A toy quadcopter carries its battery under the frame, and this part holds it there. Datum: the frame's underside at the craft's centre is Z 0, X points to the nose, sizes in mm.

- Pack: 45 × 25 × 8, top against Z 0, leads at its tail end. The user slides it in from the tail and takes it out by hand, without tools. It must not slide out in flight.
- A foam pad 16 × 14 × 2 goes under the pack and should be squeezed by 0.6. The pack warms in use.
- Frame: two 3.6 bosses at (1.5, ±17.5) reach down to Z −0.8 and take 1.7 × 6 screws from below.
- Two 1.4 leads come down near (−6.5, −17.5) to a hanging socket; their pull must not reach the solder joints.
- A 10 g load is tied on underneath.
- The floor is at Z −25 when the craft stands.
- Quantity: 50,000 a year.

The pack enters from the tail, so the cage is a tray open at the top and rear. It is moulded in ABS on a straight pull, with 2° of draft. The floor lies at Z −9.4, which leaves 1.4 mm under the pack for the 2 mm foam. The bay is 45.5 × 25.5 mm at its floor.

The latch is part of the left wall. A slit in the floor frees the wall's rear half, 1.5 mm thick and about 21 mm from root to barb. Its barb overlaps the pack's end by 2.15 mm. Bending it clear strains the root by 1.5 × 1.5 × 2.15 / 21² = 1.1 %, which ABS stands repeatedly. The floor stops 1.2 mm short of the pack so a finger can reach its end.

Four 10 × 8 mm openings let warmth out, and a payload string ties through them. Two ears have cups that centre on the frame's bosses, with 1.2 mm left under each cup for the screw. Beside one ear, a slot as wide as the 1.4 mm leads holds them behind a 1.1 mm throat. Whether it grips hard enough to take their pull is to be tested.

CAD program (FreeCAD, mm):

```python
"""Battery cage. Z counts from the floor that the craft stands on, so the underside of the frame, here called the hub, is at Z 25."""

import math
import FreeCAD as App
import Part
from FreeCAD import Vector

WALL = 1
DRAFT = 0.6
LEAD_IN = 0.3
PLAY, GAP = 0.1, 0.2  # round a pilot; between moulded faces that are not to meet
CLEAR_D = 1.9
BOSS_D = 3.6
HUB_BOTTOM = 25
PILOT_HIGH = 0.8
CAGE_SCREWS = [(1.5, 17.5), (1.5, -17.5)]
CAGE_SEAT, CAGE_TOP = HUB_BOTTOM - PILOT_HIGH, HUB_BOTTOM - GAP
CELL_LONG, CELL_WIDE, CELL_HIGH, CELL_ROOM = 45, 25, 8, 0.5  # the pack: a 42 mm pouch and its protection board
FOAM_THICK = 2
FOAM_SQUEEZE = 0.6
CAGE_DRAFT, CAGE_FLOOR, EAR_THICK = 2, HUB_BOTTOM - CELL_HIGH - FOAM_THICK + FOAM_SQUEEZE, 1.2
CAGE_END, CAGE_SIDE, VENT, VENT_AT = (CELL_LONG + CELL_ROOM) / 2, (CELL_WIDE + CELL_ROOM) / 2, (10, 8), (14.5, 5.2)
LATCH_ROOT, LATCH_THICK, LATCH_SLIT, BARB, BARB_LAND, BARB_LONG = -2, 1.5, 1.2, 2.4, 1, 4.5  # the left wall's rear half is the latch
CLEAT_AT, CLEAT_WIDE, CLEAT_LONG, CLEAT_THROAT = (-6.5, -17.5), 5, 10, 1.1  # a slot beside the cage's right ear holds the socket's leads
POWER_WIRE_D = 1.4


def tan(angle):
    return math.tan(math.radians(angle))


def peg(d, z0, z1, at=(0, 0), angle=DRAFT):
    """A round boss or hole, d across at z0, that narrows toward z1 by the draft angle."""
    base, way, high = Vector(*at, z0), Vector(0, 0, math.copysign(1, z1 - z0)), abs(z1 - z0)
    if angle:
        return Part.makeCone(d / 2, d / 2 - high * tan(angle), high, base, way)
    return Part.makeCylinder(d / 2, high, base, way)


def prism(outline, z0, z1, angle=DRAFT):
    """The outline, its points counterclockwise, raised or sunk from z0 to z1, narrowing toward z1 by the draft angle."""
    grow = -abs(z1 - z0) * tan(angle)
    points = [Vector(x, y, 0) for x, y in outline]
    normals = []  # of the side that starts at each point, outward
    for start, end in zip(points, points[1:] + points[:1]):
        side = end - start
        normals.append(Vector(side.y / side.Length, -side.x / side.Length, 0))
    near, far = [], []
    for i, point in enumerate(points):
        before, after = normals[i - 1], normals[i]
        shift = (before + after) * (grow / (1 + before.dot(after)))
        near.append(point + Vector(0, 0, z0))
        far.append(point + shift + Vector(0, 0, z1))
    return Part.makeLoft([Part.makePolygon(ring + ring[:1]) for ring in (near, far)], True, True)


def rib_plan(start, end, thick, z):
    """A rib with round ends, from one point to another, seen from above."""
    start, end = Vector(*start, z), Vector(*end, z)
    along = (end - start) * (thick / 2 / (end - start).Length)
    side = Vector(-along.y, along.x, 0)
    edges = [
        Part.LineSegment(start - side, end - side).toShape(),
        Part.Arc(end - side, end + along, end + side).toShape(),
        Part.LineSegment(end + side, start + side).toShape(),
        Part.Arc(start + side, start - along, start - side).toShape(),
    ]
    return Part.Face(Part.Wire(edges))


def rounded_block(size_x, size_y, high, radius, at, z):
    """A block centred on a point, with its upright edges rounded."""
    block = Part.makeBox(size_x, size_y, high, Vector(at[0] - size_x / 2, at[1] - size_y / 2, z))
    return block.makeFillet(radius, [e for e in block.Edges if e.BoundBox.ZLength > high / 2])


def bay_plan():
    """The battery bay at its floor, open to the rear past the latch's barb: a square catch, and a ramp for the way in."""
    tip, tail = CAGE_SIDE - BARB, -CAGE_END - BARB_LONG
    barb = [(-CAGE_END, CAGE_SIDE), (-CAGE_END, tip), (-CAGE_END - BARB_LAND, tip), (tail, CAGE_SIDE)]
    return [(CAGE_END, -CAGE_SIDE), (CAGE_END, CAGE_SIDE), *barb, (tail - 3, CAGE_SIDE), (tail - 3, -CAGE_SIDE)]


def cage_room():
    """The battery bay, and the cups for the hub's bosses."""
    return [prism(bay_plan(), CAGE_FLOOR, CAGE_TOP, -CAGE_DRAFT), *(peg(BOSS_D + 2 * PLAY, CAGE_SEAT, CAGE_TOP, at, -15) for at in CAGE_SCREWS)]


bottom, tail, ear = CAGE_FLOOR - WALL, -CAGE_END - BARB_LONG - LEAD_IN, BOSS_D + 2 * WALL + 0.4
plan = [(CAGE_END + WALL, -CAGE_SIDE - WALL), (CAGE_END + WALL, CAGE_SIDE + LATCH_THICK), (tail, CAGE_SIDE + LATCH_THICK), (tail, -CAGE_SIDE - WALL)]
cage = prism(plan, bottom, CAGE_TOP, -CAGE_DRAFT)

# two ears, and the cleat
ear_bottom = CAGE_SEAT - EAR_THICK
ear_high = CAGE_TOP - ear_bottom
ears = rib_plan(*CAGE_SCREWS, ear, ear_bottom).extrude(Vector(0, 0, ear_high))
x, y = CLEAT_AT
reach = (POWER_WIRE_D + PLAY) / 2
cleat = rounded_block(CLEAT_WIDE, CLEAT_LONG, ear_high, WALL, CLEAT_AT, ear_bottom)
cleat = cleat.cut(rib_plan((x, y - reach), (x, y + reach), POWER_WIRE_D, ear_bottom).extrude(Vector(0, 0, ear_high)))
cleat = cleat.cut(Part.makeBox(CLEAT_THROAT, CLEAT_LONG, ear_high, Vector(x - CLEAT_THROAT / 2, y - CLEAT_LONG, ear_bottom)))
cage = cage.fuse([ears, cleat]).removeSplitter()

for at in CAGE_SCREWS:
    cage = cage.cut(peg(CLEAR_D, CAGE_SEAT, ear_bottom, at, angle=0))
for room in cage_room():
    cage = cage.cut(room)

# the floor ends short of the pack, for a finger; a slit frees the latch; vents
floor_end, slit_side = LATCH_SLIT - CAGE_END, CAGE_SIDE - LATCH_SLIT
opening = [(LATCH_ROOT, CAGE_SIDE), *bay_plan()[2:], (floor_end, -CAGE_SIDE), (floor_end, slit_side), (LATCH_ROOT, slit_side)]
opening = [Vector(*point, bottom) for point in opening]
slit_end = Part.Arc(opening[-1], Vector(LATCH_ROOT + LATCH_SLIT / 2, CAGE_SIDE - LATCH_SLIT / 2, bottom), opening[0]).toShape()
cage = cage.cut(Part.Face(Part.Wire(Part.makePolygon(opening).Edges + [slit_end])).extrude(Vector(0, 0, WALL)))
for x in (-VENT_AT[0], VENT_AT[0]):
    for y in (-VENT_AT[1], VENT_AT[1]):
        cage = cage.cut(rounded_block(*VENT, WALL, 1.5, (x, y), bottom))

result = cage.removeSplitter()
Part.show(result)
```
